When the current is off, springs push this plate against a lined disc and hold a motor shaft still. When it's on, a magnet pulls the plate back by 0.15 mm and the disc runs free.

Take the lining's face as zero, with the magnet beyond your plate. The lining is a ring of 78 x 66. The magnet's poles are rings of 28 to 54 and 76 to 98. Eight springs, 7 mm thick and 810 N in all, press on an 86 circle at 45° and 75°, repeated every 90°. Four spacer tubes of 7 mm pass on the same circle at 15° and every 90°; they guide the plate, take the braking torque, and will be cut to suit your thickness. A 20 mm shaft turns in the middle. Its square hub, 41 across the corners, reaches 1.2 past zero into your space, and a clip 27 across reaches 2.4.

It's dry, and up to 120 °C. 2,000 a year.

The plate closes the magnet's circuit, so it must be soft iron or low-carbon steel. S235 will do; it is laser cut, milled and ground.

At 98 across with a bore of 30 it covers practically all of both poles. It is 7 thick, to carry the flux from one pole to the other and to stay flat between springs on an 86 circle and a lining at 72.

The hub would strike a flat plate, so a recess of 44, 3 deep, faces the lining. The hub's corners clear it by 1.5 all round, and its end has 1.8 left to the floor. The clip is smaller than the bore, and clears it by 1.5 all round.

With a stroke of only 0.15, thickness matters more than any other size. Both faces are ground, and held parallel within 0.01. The four holes are 7.2, so the plate slides on its 7 mm spacers without tilting enough to jam. The springs simply press on the plain face between those holes.

CAD program (FreeCAD, mm):

```python
"""Brake armature. Here z = 0 is the face toward the magnet; the lining's face lies at z = 7."""

import math
import FreeCAD as App
import Part
from FreeCAD import Vector

BRAKE_D = 98
ARMATURE_T = 7
ARMATURE_BORE = 30
ARMATURE_RECESS = (44, 3)
BRAKE_PCD = 86
SPACER_D = 7
SPACER_PLAY = 0.2


def polar(radius, angle):
    return radius * math.cos(math.radians(angle)), radius * math.sin(math.radians(angle))


def pattern(diameter, count, start=0):
    return [polar(diameter / 2, start + 360 * k / count) for k in range(count)]


BRAKE_HOLES = pattern(BRAKE_PCD, 4, 15)

armature = Part.makeCylinder(BRAKE_D / 2, ARMATURE_T)
armature = armature.cut(Part.makeCylinder(ARMATURE_BORE / 2, ARMATURE_T + 2, Vector(0, 0, -1)))
armature = armature.cut(
    Part.makeCylinder(ARMATURE_RECESS[0] / 2, ARMATURE_RECESS[1] + 1, Vector(0, 0, ARMATURE_T - ARMATURE_RECESS[1]))
)
for x, y in BRAKE_HOLES:
    armature = armature.cut(Part.makeCylinder((SPACER_D + SPACER_PLAY) / 2, ARMATURE_T + 2, Vector(x, y, -1)))

result = armature
Part.show(result)
```
